Power leaves a carrier's gearbox on a 39.94 mm stub that ends 222 mm from the vehicle's centreline, and must reach a chain sprocket whose hub runs from 353 to 400 mm. The shaft between them carries 1.8 kN m, and the chain pulls 29 kN at 367 mm. A roller bearing of 50 mm bore, 28 mm wide, stands at 302.5 mm. A 16 mm bolt, 195 mm out, crosses stub and shaft; drawing it must free the wheels. The gearbox's seal housing ends at 158 mm. A washer and M12 bolt on the outer end clamp sprocket, spacer and bearing together. It runs in a damp hull, and 100 are needed a year.

Overhung chain pull and torque meet in the neck beside the bearing, so that sets the size. At 41 mm across it sees 133 MPa of shear and about 126 MPa of bending, well inside hardened and tempered 42CrMo4.

A socket 64 mm across and bored to 40 mm slips over the stub. The cross bolt carries 1,800 / 0.040 = 45 kN in each shear plane. With the bolt out, the shaft turns freely on the stub.

The bearing seat is ground to 50.015 mm against a 58 mm shoulder. Beyond it, a 30-tooth spline of module 1.5 has 48 mm tips, so the bearing passes over it.

The shaft ends at 398 mm, 2 mm inside the sprocket's hub, so that the washer presses on the hub and not on the shaft. The M12 thread is 26 mm deep.

The part in CadQuery (millimetres):

```python
"""Half shaft."""

import math
import cadquery as cq

TAPER_D = 40
SPLINE_M = 1.5
OUTPUT_SPLINE_Z = 30
NECK_R = 4
NECK_FLANK = 5
SPLINE_ANGLE = 25
STACK_X, STACK, TEETH_IN, STACK_GAP = 353, 51, 14, 4  # three places for sprockets on each axle
CHAIN_X = [STACK_X + k * STACK + TEETH_IN for k in range(3)]
INNER_RAIL_X = 300.5
B22210 = (50, 90, 28)
TIGHT = 0.015
JOURNAL_50 = B22210[0] + TIGHT
STUB_END, SOCKET_Z, SOCKET_D, UNCOUPLER_Z, UNCOUPLER_D = 222, (164, 236), 64, 195, 16
ABUTMENT = 58
ABUTMENT_R = 1
BLOCK_FLOAT = 2  # the gearbox locates the half shaft; its bearing floats so far each way in the block, which stands on the welded frame
ROLLER_AT = INNER_RAIL_X + BLOCK_FLOAT
SPLINE_SHORT = 2


def polar(r, angle):
    return r * math.cos(math.radians(angle)), r * math.sin(math.radians(angle))


def spline_sizes(teeth):
    """Diameters of the shaft's tips, of the neck that the hob runs out into, and of the hub's bore."""
    return SPLINE_M * (teeth + 2), SPLINE_M * (teeth - 2) - 1, SPLINE_M * (teeth - 2)


def cut_teeth(module, teeth, low_z, high_z, backlash, pressure, tip=1.05, root=1.25):
    """What the hob takes from a blank."""
    pitch = module * teeth / 2
    base, low, high = pitch * math.cos(math.radians(pressure)), pitch - root * module, pitch + tip * module

    def involute(r):
        return math.tan(math.acos(base / r)) - math.acos(base / r)

    def half(r):
        return math.degrees((math.pi * module / 2 - backlash) / 2 / pitch + involute(pitch) - involute(r))

    middle, step = low + 0.4 * (high - low), 360 / teeth
    ring = cq.Workplane("XY", origin=(0, 0, low_z)).circle(module * (teeth / 2 + 2)).moveTo(*polar(low, -half(low)))
    for k in range(teeth):
        at = k * step
        ring = (
            ring.threePointArc(polar(middle, at - half(middle)), polar(high, at - half(high)))
            .threePointArc(polar(high, at), polar(high, at + half(high)))
            .threePointArc(polar(middle, at + half(middle)), polar(low, at + half(low)))
            .threePointArc(polar(low, at + step / 2), polar(low, at + step - half(low)))
        )
    return ring.close().extrude(high_z - low_z)


def neck_groove(start, end, r):
    """A neck with sloping flanks and round corners."""
    reach = NECK_R * math.tan(math.radians(22.5))
    slope = reach * math.sqrt(0.5)
    low, high = start + NECK_FLANK, end - NECK_FLANK
    return (
        cq.Workplane("XZ")
        .moveTo(r + NECK_FLANK, start)
        .lineTo(r + slope, low - slope)
        .tangentArcPoint((r, low + reach), relative=False)
        .lineTo(r, high - reach)
        .tangentArcPoint((r + slope, high + slope), relative=False)
        .lineTo(r + NECK_FLANK, end)
        .close()
        .revolve(360, (0, 0, 0), (0, 1, 0))
    )


OUTPUT_END = CHAIN_X[0] + STACK - TEETH_IN - STACK_GAP
OUTPUT_SPLINE_OD, OUTPUT_NECK, _ = spline_sizes(OUTPUT_SPLINE_Z)
HALF_SHAFT_END, HALF_SHAFT_NECK, END_TAP = OUTPUT_END - SPLINE_SHORT, (ROLLER_AT + B22210[2] + 2.5, STACK_X, OUTPUT_NECK / 2), (26, 34)  # M12: thread and hole

blank = (
    cq.Workplane("XZ")
    .moveTo(0, STUB_END + 2)
    .lineTo(TAPER_D / 2, STUB_END + 2)
    .lineTo(TAPER_D / 2, SOCKET_Z[0] + 1)
    .lineTo(TAPER_D / 2 + 1, SOCKET_Z[0])
    .lineTo(SOCKET_D / 2 - 1, SOCKET_Z[0])
    .lineTo(SOCKET_D / 2, SOCKET_Z[0] + 1)
    .lineTo(SOCKET_D / 2, SOCKET_Z[1])
    .lineTo(ABUTMENT / 2, SOCKET_Z[1] + 6)
    .lineTo(ABUTMENT / 2, ROLLER_AT - 0.5)
    .lineTo(ABUTMENT / 2 - 0.5, ROLLER_AT)
    .lineTo(JOURNAL_50 / 2 + ABUTMENT_R, ROLLER_AT)
    .tangentArcPoint((JOURNAL_50 / 2, ROLLER_AT + ABUTMENT_R), relative=False)
    .lineTo(JOURNAL_50 / 2, HALF_SHAFT_NECK[0] - 1)
    .lineTo(OUTPUT_SPLINE_OD / 2, HALF_SHAFT_NECK[0] + 1)
    .lineTo(OUTPUT_SPLINE_OD / 2, HALF_SHAFT_END - 1.5)
    .lineTo(OUTPUT_SPLINE_OD / 2 - 1.5, HALF_SHAFT_END)
    .lineTo(0, HALF_SHAFT_END)
    .close()
    .revolve(360, (0, 0, 0), (0, 1, 0))
)

uncoupler = cq.Workplane("XZ", origin=(0, 0, UNCOUPLER_Z)).circle(UNCOUPLER_D / 2 + 0.05).extrude(SOCKET_D, both=True)

result = (
    blank.cut(neck_groove(*HALF_SHAFT_NECK))
    .cut(cut_teeth(SPLINE_M, OUTPUT_SPLINE_Z, STACK_X - NECK_FLANK - 1, HALF_SHAFT_END, backlash=0.05, pressure=SPLINE_ANGLE))
    .cut(uncoupler)
    .faces(">Z")
    .workplane(origin=(0, 0, 0))
    .hole(12, END_TAP[0])
    .faces(">Z")
    .workplane(origin=(0, 0, 0))
    .hole(10.2, END_TAP[1])
)
```
